A SATA drive plugs onto this board-mounted housing; 30,000 a year. Sizes are in mm from the board's face, the row's middle and the contact face. The drive's two L-shaped tongues span 33.43, are 4.9 long and 1.23 thick, and are keyed 5.08 off centre. Its channels take posts 1.90 thick, 40.43 overall, with tips 38.07 apart. The 22 spring contacts, at 1.27 pitch, are 0.25 thick, with roots 1.02 wide held between heights 0.8 and 2.2; their beams taper from 0.8 to 0.4 and lift up to 0.33. Board holes of 1.3 and 0.9 lie at ±18.9, 0.55 below the contact face, the larger away from the key. Rivets of 2.3 at ±25, 0.75 below, grip 2.65. A steel wall 2.2 off the board, its top edge 3.7 below the contact face, must take 25 N arriving through the board. Tails are soldered. Reach is 12 at most.

Thin ribs between 22 contacts, plus soldering heat, point to PPS with 40% glass, injection moulded along the mating axis. At the roots the ribs are only 1.27 - 1.02 = 0.25 mm thick, so the close seats are kept to 1.4 mm of length. Beyond them the grooves narrow with the beams, and the ribs thicken.

Two L-shaped mouths, 33.69 mm over both, leave the tongues 0.26 mm of side play. The guide posts stand 1.8 mm past the mouths and taper, so they centre the drive before its tongues enter. The housing ends 10.25 mm from the board.

The ears are thicker than the gap to the steel wall, so they pass 0.2 mm above its edge. A skirt hangs from each ear and overlaps the wall by 1.8 mm, which gives the 25 N a direct path. The skirts stay 0.8 mm off the board, clear of its tracks. Pegs of 1.2 and 0.8 mm prevent reversed fitting.

The model, in FreeCAD:

```python
"""Receptacle housing."""

import FreeCAD as App
import Part
from FreeCAD import Vector
from math import radians, tan

T = 0.8
WALL_X = 4.6
BOARD_T = 1.6
TOP_Z = 17.3
BLADE_Z, DRAFT = 15.3, 0.5
LEAN = tan(radians(DRAFT))
PITCH = 1.27
END_PIN = 15.875
KEY_AT = 5.08
MAIN_PINS = {f"S{n + 1}": END_PIN - n * PITCH for n in range(7)} | {f"P{15 - n}": n * PITCH - END_PIN for n in range(15)}
EARLY_PINS = {"P4", "P12"}
BODY_W, EAR_H, EAR_TOP, EAR_R = 55.5, 5.5, TOP_Z - BLADE_Z, 0.4
RIVET_SPAN = 50.0
RIVET_DROP = 0.75
WIDE_HOLE = 2.7  # board and receptacle give the rivets room
PEGS = {-18.9: 1.2, 18.9: 0.8}
PEG_DROP = 0.55
PEG_L = 0.65
UNDERSIDE_W, UNDERSIDE_H = 41.5, 0.25
STRIP = 0.25
TONGUE_L = 4.9
TONGUE_T = 1.23
SOCKET_REAR, SOCKET_H, SOCKET_W, SOCKET_CHAMFER = 1.1, 8.45, 35.6, 0.4
SOCKET_Y = (-2.1, 1.85)  # walls of 0.8 over the grooves and under the mouths
SOCKET_EAR, SOCKET_EAR_GAP = 2.65, 35.0
SKIRT_H, SKIRT_LIFT = 2.0, 0.8  # a skirt on each ear bears on the steel wall, clear of the board's tracks
MOUTH_W, MOUTH_DEPTH, MOUTH_CHAMFER = 33.69, 5.5, 0.15
MOUTH_Y = (-TONGUE_T, 0.08)  # at the tongue's tip, where they leave it this play; the slots open to 1.40 at their mouths
DIVIDER, KEYWAY_W, KEYWAY_TOP = 2.11, 1.45, 1.2
POST_SPAN, POST_TIPS, POST_GAP, POST_T, POST_NOSE, POST_TIP = 40.43, 38.07, 36.19, 1.9, 1.8, 0.6
NICK_W, NICK_L, NICK_H = 0.9, 0.8, 0.4
ROOF, GROOVE_W, GROOVE_FLOOR, LIP = 1.0, (0.82, 0.52), -0.4, 0.65  # the contacts' grooves
ROOT_W = 1.02
ROOT_START = 0.8
ROOT_END = 2.2
TAPER_END = 4.35


def block(z, across, up, depth, taper=0):
    """A rectangle, given by its limits in x and y, extruded upwards from height z."""
    (a0, a1), (b0, b1) = across, up
    if not taper:
        return Part.makeBox(a1 - a0, b1 - b0, depth, Vector(a0, b0, z))
    inset = depth * tan(radians(taper))
    # a wedge narrows along y, so it is made lying down and then stood up
    wedge = Part.makeWedge(
        a0, z, -b1, -b1 + inset, a0 + inset,
        a1, z + depth, -b0, -b0 - inset, a1 - inset,
    )
    return wedge.rotated(Vector(0, 0, 0), Vector(1, 0, 0), 90)


def span(width, middle=0):
    return middle - width / 2, middle + width / 2


def gauged(z, across, up, depth):
    """A drafted block whose sizes hold halfway along it."""
    grown = [(low - LEAN * depth / 2, high + LEAN * depth / 2) for low, high in (across, up)]
    return block(z, *grown, depth, DRAFT)


def mirrored(half):
    return half + [(-a, b) for a, b in reversed(half)]


def polygon(points):
    """A closed wire through the points."""
    return Part.makePolygon(points + points[:1])


def rectangle(z, across, up):
    (a0, a1), (b0, b1) = across, up
    return polygon([Vector(a0, b0, z), Vector(a1, b0, z), Vector(a1, b1, z), Vector(a0, b1, z)])


def both_sides(shape):
    return shape.fuse(shape.mirror(Vector(0, 0, 0), Vector(1, 0, 0)))


def ears(gap, thickness, hole):
    """The two ears of a housing, gap apart."""
    low, high = EAR_TOP - EAR_H, EAR_TOP
    axis = Vector(0, 0, 1)
    ear = block(0, (gap / 2, BODY_W / 2), (low, high), thickness, DRAFT)
    # round the outer corners, with the draft running on round them
    for y, turn in ((low + EAR_R, -90), (high - EAR_R, 0)):
        centre = Vector(BODY_W / 2 - EAR_R, y, 0)
        corner = Part.makeBox(2 * EAR_R, 2 * EAR_R, thickness, centre)
        rounding = Part.makeCone(EAR_R, EAR_R - LEAN * thickness, thickness, centre, axis, 90)
        ear = ear.cut(corner.rotated(centre, axis, turn)).fuse(rounding.rotated(centre, axis, turn))
    rivet = Part.makeCylinder(hole / 2, thickness, Vector(RIVET_SPAN / 2, -RIVET_DROP, 0))
    return both_sides(ear.cut(rivet))


def underside():
    """The housing stands on the board round the rivets only."""
    return block(0, span(UNDERSIDE_W), span(2 * EAR_H), UNDERSIDE_H)


def contact_way(pin):
    """The groove in which one spring contact moves; an early contact's runs out through the mouth."""
    x, (wide, narrow), end = MAIN_PINS[pin], GROOVE_W, SOCKET_H if pin in EARLY_PINS else SOCKET_H - LIP
    half = [(wide / 2, 0), (wide / 2, ROOT_END), (narrow / 2, TAPER_END), (narrow / 2, end)]
    outline = polygon([Vector(x + a, ROOF, b) for a, b in mirrored(half)])
    groove = Part.Face(outline).extrude(Vector(0, GROOVE_FLOOR - ROOF, 0))
    return groove.fuse(block(0, span(ROOT_W, x), (ROOF - STRIP, ROOF), ROOT_END))


def nick(pin):
    """Marks an early contact's place at the rear edge."""
    return block(0, span(NICK_W, MAIN_PINS[pin]), (SOCKET_Y[1] - NICK_H, EAR_TOP), SOCKET_REAR + NICK_L)


def mouth(side):
    """One of the two L-shaped slots for the drive's tongues."""
    sections = []
    for depth, flare in ((MOUTH_DEPTH, 0), (MOUTH_CHAMFER, 0), (0, MOUTH_CHAMFER)):
        grow = flare + LEAN * (TONGUE_L - depth)
        low, high, top = MOUTH_Y[0] - grow, MOUTH_Y[1] + grow, KEYWAY_TOP + grow
        key = KEY_AT + side * (DIVIDER / 2 - grow)
        step = KEY_AT + side * (DIVIDER / 2 + KEYWAY_W + grow)
        end = side * (MOUTH_W / 2 + grow)
        corners = [(key, low), (end, low), (end, high), (step, high), (step, top), (key, top)]
        sections.append(polygon([Vector(x, y, SOCKET_H - depth) for x, y in corners[::side]]))
    return Part.makeLoft(sections, True, True)


length, low = SOCKET_H - SOCKET_REAR, EAR_TOP - EAR_H

# body, with a heel round the contacts' roots
socket = block(SOCKET_REAR, span(SOCKET_W), SOCKET_Y, length, DRAFT)
end_edges = [
    edge
    for edge in socket.Edges
    if edge.BoundBox.ZMin > SOCKET_H - 0.01 and edge.BoundBox.XLength < 0.01
]
socket = socket.makeChamfer(SOCKET_CHAMFER, end_edges)
heel = block(ROOT_START, span(SOCKET_W), (SOCKET_Y[0], SOCKET_Y[1] - NICK_H), SOCKET_REAR - ROOT_START)

# guide posts with tapered noses, and ears with their skirts
post = gauged(SOCKET_REAR, (MOUTH_W / 2 + 2 * MOUTH_CHAMFER, POST_SPAN / 2), span(POST_T), length)
nose_in, nose_out = POST_GAP / 2, (POST_SPAN - LEAN * length) / 2
nose = Part.makeLoft(
    [
        rectangle(SOCKET_H, (nose_in, nose_out), span(POST_T - LEAN * length)),
        rectangle(SOCKET_H + POST_NOSE, span(POST_TIP, POST_TIPS / 2), span(POST_TIP)),
    ],
    True,
)
skirt = block(
    SKIRT_LIFT,
    (UNDERSIDE_W / 2, BODY_W / 2 - EAR_R),
    (low - SKIRT_H, low + EAR_R),
    WALL_X - T - BOARD_T - SKIRT_LIFT,
)
sides = both_sides(post.fuse(nose).fuse(skirt))

socket = (
    socket.fuse(heel)
    .fuse(sides)
    .fuse(ears(SOCKET_EAR_GAP, SOCKET_EAR, WIDE_HOLE))
    .cut(underside())
)

# pegs for the board's two holes
for x, d in PEGS.items():
    peg = Part.makeCylinder(d / 2, PEG_L + UNDERSIDE_H, Vector(x, -PEG_DROP, -PEG_L))
    socket = socket.fuse(peg)

for side in (-1, 1):
    socket = socket.cut(mouth(side))
for pin in MAIN_PINS:
    socket = socket.cut(contact_way(pin))
for pin in sorted(EARLY_PINS):
    socket = socket.cut(nick(pin))

result = socket.removeSplitter()
Part.show(result)
```
